An underwater vehicle needs a guard round each of its two vertical propellers, 40 guards a year, to keep walls and ropes off blades that sweep 150 mm. Measured from the vehicle's centre plane, the propeller's centre is 169 mm out; level with its blades the guard is welded to a 22 mm upright tube, 274 mm out and abreast of the propeller, and to an 11 mm rod that runs aft from a point 153 mm out and 117 mm behind the propeller's centre. Turned aluminium plugs, welded all round, shut the guard's two ends. It must stay between 50 and 300 mm out and under a float 30 mm above the blades, weigh next to nothing in fresh or sea water, and take the vehicle's full vertical push of 92 N at any one point.

A closed tube suits a guard that should weigh nothing in water: 22 x 2 mm aluminium displaces slightly more than it weighs. I bend it cold from 6061-T4 in one half turn of 106 mm radius, with a 96 mm straight at each end. The inner edge then runs at 95 mm radius and clears the blade tips by about 19 mm. The open side faces the hull, where a wall can't reach.

The worst push is 92 N on the free forward end. At the upright that gives 9.8 N m of bending and 18.6 N m of twist, together about 33 MPa, which a welded joint in this alloy carries. A 3 mm vent goes in the aft straight, 40 mm from the end and away from the welds, to let air out during welding. It is closed last, so the tube stays dry.

The part in build123d (millimetres):

```python
"""Guard hoop.

The origin is on the tube's axis at its forward end, 72 mm out from the vehicle's centre plane and 106 mm ahead of the propeller's centre; x runs outboard and y aft.
"""

from build123d import *

TUBE_D, TUBE_WALL = 22, 2
VENT_D = 3  # in every tube: it lets the air out while the frame is welded; it takes the leak test, is welded shut last, and is drawn open
RAIL_X = 274
HOOP_R, HOOP_END_X = 106, 72
HOOP_X = RAIL_X - HOOP_R
STERN_END_X = 68


def route_path(route):
    """The centre line of a bent tube, from the origin along +x; a length is a straight, (angle, radius) a bend toward +y."""
    with BuildLine() as path:
        at, heading = Vector(0, 0, 0), Vector(1, 0, 0)
        for step in route:
            part = JernArc(at, heading, step[1], step[0]) if isinstance(step, tuple) else Line(at, at + heading * step)
            at, heading = part @ 1, part % 1
    return path.wire()


def tube_section(plane=Plane.YZ):
    with BuildSketch(plane) as section:
        Circle(TUBE_D / 2)
        Circle(TUBE_D / 2 - TUBE_WALL, mode=Mode.SUBTRACT)
    return section.sketch


GUARD_ROUTE = [HOOP_X - HOOP_END_X, (180, HOOP_R), HOOP_X - HOOP_END_X]
RAIL_VENT, GUARD_VENT, STERN_HOOP_VENT = [Pos(x, y + TUBE_D / 2) * Rot(-90, 0, 0) for x, y in ((40, 0), (40, 2 * HOOP_R), (-STERN_END_X, 2 * HOOP_R))]  # on straights, away from the welds

with BuildPart() as hoop:
    sweep(tube_section(), route_path(GUARD_ROUTE))
    with Locations(GUARD_VENT):
        Hole(VENT_D / 2, 2 * TUBE_WALL)

result = hoop.part
```
